This tube encloses an actuator's ball screw, guides its nut and keeps it from turning. Sizes in mm, forward from the floor of the gearbox's socket:

- Socket: M54x1 from 2 to 7, plain bore 55.8 from 8 to 9.5 for a 52 x 2 O-ring, front face at 11.5
- Brake: a stack 44.8 across and 42 long on the floor. The tube clamps it, tightened to 30 Nm, and holds it against 5,000 N forward
- Bronze nut: 39.7 across, four flutes 13 across centred 24 from the axis. It works between 48.5 and 244.5 and turns with up to 4 Nm
- Front: rod guide 40.95 across and 16 long, then an M42x1 ring 8 long
- The machine's fork comes as near as 275.5

The motor's shell leaves a radius of 32.8. All other parts weigh 3.2 kg, and the actuator may weigh 5. IP44, -20 to +55 °C, 4,000 a year.

The nut needs straight ribs over some 200 mm, and an extrusion brings them with the profile. In steel the tube's 0.32 dm³ would weigh 2.5 kg and take the actuator to 5.7 kg, so it is 6063-T6, hard anodised against the nut's rubbing.

Four ribs, 12.4 mm across, leave 0.3 mm in the flutes. Each takes 4,000 / 19 / 4 = 53 N. Extruders hold such a bore to about ±0.3 mm, and hard anodising closes it by some 0.05 mm. From a nominal 40 mm it could come out at 39.65, less than the nut's own 39.7, and the nut would jam. So the bore is 40.4 mm: at its smallest, 40.05, it leaves the nut 0.17 mm a side. At its largest, 40.65, it leaves 0.47 mm, and the ribs in the flutes guide the nut first.

At the rear a 45 mm seat ends in a shoulder that presses on the brake. The tube's end stays 0.5 mm off the socket's floor and its outer collar 1 mm off the face, so the thread clamps only the brake. At the O-ring groove, 52.6 mm across, the pull gives 5,000 / 583 mm² = 9 MPa.

In front, a 41 mm seat leaves the ribs' ends as a stop for the guide, 3 mm beyond the nut's reach. The tube ends 2 mm short of the fork.

CAD program (CadQuery, mm):

```python
"""Protection tube. Z runs rearward, and the floor of the gearbox's socket is at Z = 1.5."""

from math import hypot
import cadquery as cq

EDGE = 0.5
RELIEF = 2
UNDERCUT = 0.3
SEAT_L = 10
FLOOR_X = 1.5
SEAT_THREAD = 54
TUBE_D, TUBE_FRONT_X, RING_THREAD, RING_SUNK = 56, -272, 42, 2
RING_L = 8
TUBE_BORE, RIBS, RIB_R, RIB_D, RIB_FILLET = 40.4, 4, 24, 12.4, 0.5  # the bore clears the nut even when extruded 0.3 under size
TUBE_REAR_X = 1
MOUTH = 2
THROAT_L = 1.5
THROAT_X = MOUTH - SEAT_L
LAND_D = 55.5
GROOVE_D = 52.6
GROOVE_W = 2.65
GROOVE_X = THROAT_X + THROAT_L / 2
SEAT_GAP = 1
SHOULDER_X = -SEAT_L - SEAT_GAP
RING_X = TUBE_FRONT_X + RING_SUNK + RING_L
GUIDE_SEAT = 41
GUIDE_L = 16
BRAKE_SEAT = 45
PLATE_T = 3.7
DRUM_L = 10
HUB_L = 11
HUB_GAP = 0.15
END_PLAY = 0.3
DISC_T = 1
SLEEVE_L = DRUM_L + 2 * (HUB_GAP + HUB_L + DISC_T) + END_PLAY
BRAKE_FRONT_X = FLOOR_X - 2 * PLATE_T - SLEEVE_L


def rod(d, z0, z1):
    """A round step between two heights."""
    return cq.Workplane("XY", origin=(0, 0, z0)).circle(d / 2).extrude(z1 - z0)


def tube_room():  # the ribs keep the nut from turning
    ribs = (
        cq.Workplane("XY", origin=(0, 0, TUBE_FRONT_X))
        .polarArray(RIB_R, 0, 360, RIBS)
        .circle(RIB_D / 2)
        .extrude(TUBE_REAR_X - TUBE_FRONT_X)
    )
    return (
        rod(TUBE_BORE, TUBE_FRONT_X, TUBE_REAR_X)
        .cut(ribs)
        .edges("|Z")
        .filter(lambda e: abs(hypot(e.Center().x, e.Center().y) - TUBE_BORE / 2) < 1e-3)
        .fillet(RIB_FILLET)
    )


tube = (
    rod(TUBE_D, TUBE_FRONT_X, SHOULDER_X)
    .union(rod(LAND_D, SHOULDER_X, GROOVE_X - GROOVE_W / 2))
    .union(rod(GROOVE_D, SHOULDER_X, TUBE_REAR_X))
    .union(rod(SEAT_THREAD, GROOVE_X + GROOVE_W / 2, TUBE_REAR_X))
    .faces("<Z or >Z")
    .edges()
    .chamfer(EDGE)
)

tube = (
    tube.cut(tube_room())
    .cut(rod(BRAKE_SEAT, BRAKE_FRONT_X, TUBE_REAR_X))
    .faces(">Z")
    .edges(cq.selectors.RadiusNthSelector(0))
    .chamfer(MOUTH)  # gathers the brake's plates and sleeve
)

result = (
    tube.cut(rod(GUIDE_SEAT, TUBE_FRONT_X, RING_X + GUIDE_L))
    .cut(rod(RING_THREAD, TUBE_FRONT_X, RING_X))
    .cut(rod(RING_THREAD + UNDERCUT, RING_X, RING_X + RELIEF))
)
```
